The square hood over a steering motor ends in an open top, and this part closes it against rain while letting a fitter reach the two motor plugs. The hood is 116 mm square outside with 8 mm corners; from its rim, which is the datum, a lip 110 mm square stands 14 mm up, with a 3.3 mm pilot hole 7 mm above the rim in the middle of each of two opposite sides, and the plugs reach 10.5 mm above the rim. On a third side, where the lip is cut away over 56 mm, a 10 mm and an 8 mm cable leave at rim height, 14 mm each side of the middle, in grommets for 14 and 12 mm holes, and half of the 40 parts made each year carry a glued antenna of 62 mm diameter, centred 22 mm from the axis on the side away from the cables.

The cables are already plugged when the cap goes on, so they cannot be threaded through a hole. The joint therefore runs through the middle of both grommets. The cap has the upper halves of the 14 and 12 mm holes, and it drops on from above.

At 40 a year a mould is out of the question, and a folded box would leave open corners. Laser-sintered PA12 gives closed corners and half holes without a tool.

- **Size:** 116 mm square outside, flush with the hood, and 40 mm high.
- **Wall:** 2.5 mm. The inside is then 111 mm square and passes the lip with 0.5 mm on each side. Wherever the lip stands, water that runs down the outside has to climb 14 mm to get in. On the cable side the cap only butts on the rim over the 56 mm without a lip, and beside the two grommet holes a dry joint would leave 56 - 14 - 12 = 30 mm of plain seam open to water.
- **Sealant:** a bead of neutral-cure silicone, whose vapour doesn't corrode the plugs. It is laid on the rim just before the cap goes on, along these 56 mm, up against both grommets, and 10 mm past each end. Past the ends it also fills the foot of the 0.5 mm gap between lip and cap, or water would run along that gap and in round the ends of the lip. To reach the plugs, the fitter cuts the bead with a knife, and must lay a new one each time the cap has been off, or the seam is open again. Both steps go on the assembly drawing.
- **Top:** flat for the antenna, with a 3 mm edge radius. The antenna's edge ends 5 mm from the cap's side.
- **Fixing:** two 4.5 mm holes over the pilots.

The model, in build123d:

```python
"""Hood cap, drawn in its place on the hood: z = 0 is the hood's foot, and the rim lies at z = 140."""

from build123d import *

HOOD_W = 116
HOOD_H = 180
HOOD_T = 2.5
HOOD_SEAM, HOOD_LIP, HOOD_CABLE_Y = 140, 14, 14  # the two cables lie in the seam of its cap
STEER_CABLES = (10, 8)
CLEAR = {3: 3.4, 4: 4.5, 5: 5.5, 6: 6.6, 8: 9, 12: 13.5}
X = Vector(1, 0, 0)
Y = Vector(0, 1, 0)
BOTH = (-1, 1)
DOWN = (Align.CENTER, Align.CENTER, Align.MAX)
CUT = Mode.SUBTRACT


def facing(way, *points):
    """Places at the points, with their z along way."""
    return [Location(Plane(tuple(p), z_dir=way)) for p in points]


def bore(places, d, depth, start=0):
    """Plain holes, from start under each place."""
    with Locations(*[p * Pos(0, 0, -start) for p in places]):
        Cylinder(d / 2, depth, align=DOWN, mode=CUT)


def rounded(w, h, r, plane=Plane.XY, at=(0, 0)):
    with BuildSketch(plane) as sketch:
        with Locations(at):
            RectangleRounded(w, h, r)
    return sketch.sketch


HOOD_GROMMETS = facing(-X, *[(-HOOD_W / 2, j * HOOD_CABLE_Y, HOOD_SEAM) for j in BOTH])
CAP_SCREWS = [p for j in BOTH for p in facing(Y * j, (0, j * HOOD_W / 2, HOOD_SEAM + HOOD_LIP / 2))]


def hood_cable_holes():
    for place, d in zip(HOOD_GROMMETS, STEER_CABLES):
        bore([place], d + 4, HOOD_T)


seam = Plane.XY.offset(HOOD_SEAM)  # bedded in sealant on the cable side, where the hood has no lip
with BuildPart() as part:
    extrude(rounded(HOOD_W, HOOD_W, 8, seam), amount=HOOD_H - HOOD_SEAM)
    fillet(part.edges().group_by(Axis.Z)[-1], 3)
    extrude(rounded(HOOD_W - 2 * HOOD_T, HOOD_W - 2 * HOOD_T, 8 - HOOD_T, seam), amount=HOOD_H - HOOD_SEAM - HOOD_T, mode=CUT)
    bore(CAP_SCREWS, CLEAR[4], HOOD_T)
    hood_cable_holes()

result = part.part
```
